The back shell of a toy's keypad remote closes on a front shell about 152 x 90 mm at z = 0 (x along it, y toward its emitter, z out of the keys, in mm), whose 4.1 spigots for 2 x 8 screws end at z -1.4 at (±62, 35) and (±63, -33). It must support a circuit board, underside at z 5.2, against key presses of 1.5 N, and half-hold a 5 mm lamp whose 5.8 mm flange, 1 thick, starts at y 36.6. Two AAA cells, up to 10.5 x 44.5, lie along x in opposite directions at y 6.4 and 24.6, z -9, between sprung leaves 3.6 wide that hang from the board at x ±24.6 and must not be strained when the remote is dropped; a door 68 x 39, reaching to z -17, covers them with one captive 2 x 8 screw at (0, 15.5). The door meets the screw's boss at z -12, and the washer that keeps the screw in the door, 3.5 across and 0.4 thick, needs room in the boss's end. We need 200,000 a year.

The cells settle the depth. They lie in a bay whose floor is 3.85 mm behind the parting. The bay's rim stands 3 mm out of the 10 mm deep shell, under the door, so the grip round it stays thin. Small windows let the leaves in from the board. A bare bay wouldn't show which way round each cell goes. So an outline of each cell, with its plus, its minus and "1.5 V", is sunk 0.3 mm into the floor, which keeps 1.3 mm there. Raised marks would lift the cells.

Beside each leaf stand two ribs that stop the longest cell after 0.2 mm of travel. In a drop they take the blow, not the leaf. At the plus end they are set further in and meet the cell's shoulder.

The door's screw needs a boss, and the space between the cells is free: a 5.4 mm post fits there. Two ribs beside it keep the cells apart.

Eight 3 mm posts reach up to the board, so it hardly bends under a key. None stands over the bay: there the board spans 88 mm, and 1.5 N in the middle bows it by about 0.1 mm (a strip 30 mm wide and 1.6 mm thick, at 20 GPa), against a key's travel of 0.5 mm. The lamp's flange lies in a half-groove at the parting. The shell is moulded ABS with 2 mm walls, 1.6 mm round the bay, pulled straight back, with wells for the four screws.

The part in CadQuery (millimetres):

```python
"""Remote back."""

import math
import cadquery as cq

WALL = 1.6
DRAFT, RIB_DRAFT, SKIN_DRAFT = 1, 0.6, 1.5
RIB = 1.2
FAR = 45  # beyond every shell
PILOT_D = 1.6
CLEAR_D = 2.3
SPIGOT_D = 4.1
SPIGOT_IN = 1.2
WELL_D, WELL_TUBE_D, WELL_FLOOR = 4.6, 7, 1.6
SEAT = 1.4  # from the parting to where boss and well meet
REMOTE = ((36, 42, 3), (42, 45, 3), (63, 45, 4), (72, 33, 4), (67, 19, 6), (76, -28, 4), (65, -45, 4), (50, -45, 3), (43, -38, 3))
REMOTE_HALF = 10
REMOTE_WALL = 2
REMOTE_EDGE = 2.4
KEYPAD_T = 1.2
EMITTER_D = 5
REMOTE_BOARD_T = 1.6
REMOTE_POSTS = tuple((s * x, y) for x, y in ((44, 26), (44, -8), (36, -18), (12, -18)) for s in (-1, 1))
REMOTE_SCREWS = tuple((s * x, y) for x, y in ((62, 35), (63, -33)) for s in (-1, 1))
DOOR_SCREW = (0, 15.5)
DOOR_BOSS_D = 5.4
RETAINER = (1.6, 3.5, 0.4)
AAA_D, AAA_L, AAA_PIP, AAA_Y, AAA_Z = 10.3, 44.3, 1.2, (6.4, 24.6), -9  # AAA cells, IEC LR03, 43.3 to 44.5 long
AAA_TRAVEL = 0.3  # a cell slides so far to its stop
CONTACT_X = 24.6
CONTACT_W = 3.6


def tan(degrees):
    return math.tan(math.radians(degrees))


# Heights h are measured down from the parting, at z = -h.


def post(at, d, h0, h1, draft=0):
    """A round post or hole, d across at h0, that widens toward h1 by its draft."""
    base, way, length = cq.Vector(*at, -h0), cq.Vector(0, 0, h0 - h1), abs(h1 - h0)
    if draft:
        return cq.Solid.makeCone(d / 2, d / 2 + length * tan(draft), length, base, way)
    return cq.Solid.makeCylinder(d / 2, length, base, way)


def outline(corners, h=0, inset=0):
    """A closed wire through corners (a, b) or (a, b, radius), moved in by inset."""
    points = [cq.Vector(c[0], c[1]) for c in corners]
    turn = math.copysign(1, sum(p.cross(q).z for p, q in zip(points, points[1:] + points[:1])))
    runs = []
    for k, corner in enumerate(corners):
        into, out = (points[k] - points[k - 1]).normalized(), (points[(k + 1) % len(points)] - points[k]).normalized()
        bend = math.atan2(into.cross(out).z, into.dot(out))
        left = cq.Vector(-(into + out).y, (into + out).x).normalized()
        tip = points[k] + left * (turn * inset / math.cos(bend / 2))
        if len(corner) > 2:
            r = max(corner[2] - inset * turn * math.copysign(1, bend), 0.2)
            leg = r * abs(math.tan(bend / 2))
            run = [tip - into * leg, tip + left * math.copysign(r / math.cos(bend / 2) - r, bend), tip + out * leg]
        else:
            run = [tip]
        runs.append([(p.x, p.y) for p in run])
    path = cq.Workplane("XY", origin=(0, 0, -h)).moveTo(*runs[0][0])
    for k, run in enumerate(runs):
        if k:
            path = path.lineTo(*run[0])
        if len(run) > 1:
            path = path.threePointArc(run[1], run[2])
    return path.close()


def slab(corners, h0, h1, draft=0, inset=0, edge=0):
    """An outline drawn from h0 to h1; it widens by its draft, and its far edge is rounded."""
    near = outline(corners, h0, inset)
    if draft:
        far = outline(corners, h1, inset - abs(h1 - h0) * tan(draft))
        solid = cq.Solid.makeLoft([near.val(), far.val()], True)
    else:
        solid = near.extrude(h0 - h1).val()
    return cq.Workplane(obj=solid).faces("<Z").edges().fillet(edge).val() if edge else solid


def box(a0, a1, b0, b1, r=0):
    return tuple((a, b, r) if r else (a, b) for a, b in ((a0, b0), (a1, b0), (a1, b1), (a0, b1)))


def both(half):
    """A symmetric outline from its right half."""
    return (*half, *((-c[0], *c[1:]) for c in reversed(half) if c[0]))


def group(*solids):
    """Several solids on one stack, to be joined or cut together."""
    return cq.Workplane("XY").newObject(solids)


def below(inset):
    """Rooms reach a little past the parting, skins end on it."""
    return -0.3 if inset > 0 else 0


def pilot(at, h0, h1):
    return post(at, PILOT_D, h0, h1, -RIB_DRAFT)


def well_tubes(places, seat=SEAT):
    return [post(at, WELL_TUBE_D, seat - SPIGOT_IN, FAR, RIB_DRAFT) for at in places]


def wells(places, seat=SEAT):
    return [post(at, WELL_D, seat + WELL_FLOOR, FAR, RIB_DRAFT) for at in places]


def screw_holes(places, seat=SEAT, spigot=SPIGOT_D):
    """The screw's hole through a well's floor, and the socket for the other half's spigot."""
    holes = [(0, seat - SPIGOT_IN - 0.1), (spigot / 2 + 0.2, seat - SPIGOT_IN - 0.1), (spigot / 2 + 0.05, seat), (CLEAR_D / 2, seat),
             (CLEAR_D / 2, seat + WELL_FLOOR + 0.1), (0, seat + WELL_FLOOR + 0.1)]
    return [cq.Workplane("XZ", origin=(x, y, 0)).polyline([(r, -h) for r, h in holes]).close().revolve(360, (0, 0, 0), (0, 1, 0)).val()
            for x, y in places]


KEYPAD_TOP = REMOTE_HALF - REMOTE_WALL
REMOTE_BOARD_Z = KEYPAD_TOP - KEYPAD_T - REMOTE_BOARD_T
BAY = (-CONTACT_X - 1.6, CONTACT_X + 1.6, AAA_Y[0] - AAA_D / 2 - 0.4, AAA_Y[1] + AAA_D / 2 + 0.4)
BAY_FLOOR = -AAA_Z - AAA_D / 2
EMITTER_Y = REMOTE[0][1] - 5.4


def remote_form(inset=0):
    form = slab(both(REMOTE), below(inset), REMOTE_HALF - inset, -SKIN_DRAFT, inset, REMOTE_EDGE - inset)
    if inset:
        return form.cut(slab(box(*BAY, 1), BAY_FLOOR - 0.8 * inset, FAR, DRAFT, -0.8 * inset))
    return form


def emitter_seat():
    """Holds the emitter by its flange, between the two shells."""
    r = EMITTER_D / 2
    profile = [(0, -2), (r - 0.5, -2), (r - 0.5, -0.05), (r + 0.5, -0.05), (r + 0.5, 1.05), (r + 0.05, 1.05), (r + 0.05, 7), (0, 7)]
    return cq.Workplane("XY", origin=(0, EMITTER_Y, 0)).polyline(profile).close().revolve(360, (0, 0, 0), (0, 1, 0)).val()


def emitter_block():
    return slab(box(-4.3, 4.3, EMITTER_Y - 1.2, EMITTER_Y + 2.2), -1, FAR, RIB_DRAFT)


def cell_bay():
    """The bay for two cells, and the windows by which the contacts stand in it."""
    windows = [slab(box(s * (AAA_L / 2 - 0.8), s * (CONTACT_X + 1), y - CONTACT_W / 2 - 0.5, y + CONTACT_W / 2 + 0.5), BAY_FLOOR - 2, BAY_FLOOR + 1)
               for s in (-1, 1) for y in AAA_Y]
    return [slab(box(*BAY, 1), BAY_FLOOR, FAR, DRAFT), *windows]


MARK_SUNK, MARK_W = 0.3, 0.7  # the marks in the bay's floor: their depth, and the width of their lines
VOLTS = (((-4.2, -2), (-4.2, 2), (-4.9, 2), (-6, 1.2), (-6, 0.4), (-4.9, 1.2), (-4.9, -2)), box(-3.4, -2.6, -2, -1.2),
         ((0.8, 2), (-1.8, 2), (-1.8, -0.35), (0.1, -0.35), (0.1, -1.3), (-1.8, -1.3), (-1.8, -2), (0.8, -2), (0.8, 0.35), (-1.1, 0.35), (-1.1, 1.3), (0.8, 1.3)),
         ((2.6, 2), (4, -2), (4.8, -2), (6.2, 2), (5.45, 2), (4.4, -1), (3.35, 2)))  # the characters of "1.5 V"


def cell_marks():
    """Each cell's outline, plus, minus and "1.5 V", sunk in the bay's floor. They read from behind, where +x lies to the left."""
    low, high, w, marks = BAY_FLOOR - MARK_SUNK, BAY_FLOOR + 1, MARK_W / 2, []
    dash, upright = box(-1.8, 1.8, -w, w), box(-w, w, -1.8, 1.8)
    for plus, y in zip((1, -1), AAA_Y):
        cell = [(plus * a, y + b) for a, b in ((-19, -4), (17.5, -4), (17.5, -1.6), (19, -1.6), (19, 1.6), (17.5, 1.6), (17.5, 4), (-19, 4))]
        marks.append(slab(cell, low, high).cut(slab(cell, low - 1, high + 1, inset=MARK_W)))
        signs = [(plus * 12, dash), (plus * 12, upright), (-plus * 12, dash), *((0, character) for character in VOLTS)]
        marks += [slab([(x - a, y + b) for a, b in sign], low, high) for x, sign in signs]
    return marks


DOOR_SEAT, DOOR_RIBS = REMOTE_HALF + 2, (-12, 12)


def cell_stops():
    """A rib on each side of each contact takes the cell's blow before the leaf is strained. At the plus end it meets the cell's shoulder."""
    top, inner, ribs = 3 - AAA_Z, CONTACT_W / 2 + 0.8, []
    for plus, y in zip((1, -1), AAA_Y):
        for s in (-1, 1):
            face = AAA_L / 2 + AAA_TRAVEL - AAA_PIP * (s == plus)
            slope = slab(box(-face, face, *BAY[2:]), top - 1.5, top + 0.1, 30)
            ribs += [slab(box(s * face, s * (BAY[1] + 0.5), y + k * inner, y + k * (inner + WALL)), BAY_FLOOR - 0.5, top, -RIB_DRAFT).cut(slope) for k in (-1, 1)]
    return ribs


def make_remote_back():
    posts = [post(at, 3, -REMOTE_BOARD_Z, KEYPAD_TOP + 0.5, RIB_DRAFT) for at in REMOTE_POSTS]
    between = (AAA_Y[0] + AAA_D / 2 + 0.4, AAA_Y[1] - AAA_D / 2 - 0.4)
    return (
        cq.Workplane(obj=remote_form())
        .union(group(slab(box(*BAY, 1), REMOTE_HALF - 1, REMOTE_HALF + 3, 0, -WALL)))
        .cut(group(remote_form(REMOTE_WALL).cut(*well_tubes(REMOTE_SCREWS), emitter_block())))
        .union(group(*posts))
        .cut(group(*cell_bay(), *cell_marks(), *wells(REMOTE_SCREWS), *screw_holes(REMOTE_SCREWS), emitter_seat()))
        .union(group(*(slab(box(x - RIB / 2, x + RIB / 2, *between), REMOTE_HALF, BAY_FLOOR - 0.5, RIB_DRAFT) for x in DOOR_RIBS)))  # keep the cells apart
        .union(group(*cell_stops(), post(DOOR_SCREW, DOOR_BOSS_D, DOOR_SEAT, BAY_FLOOR - 0.5, DRAFT)))
        .cut(group(pilot(DOOR_SCREW, DOOR_SEAT + 0.1, BAY_FLOOR), post(DOOR_SCREW, RETAINER[1] + 0.3, DOOR_SEAT - RETAINER[2] - 0.4, FAR)))
    )


result = make_remote_back()
```
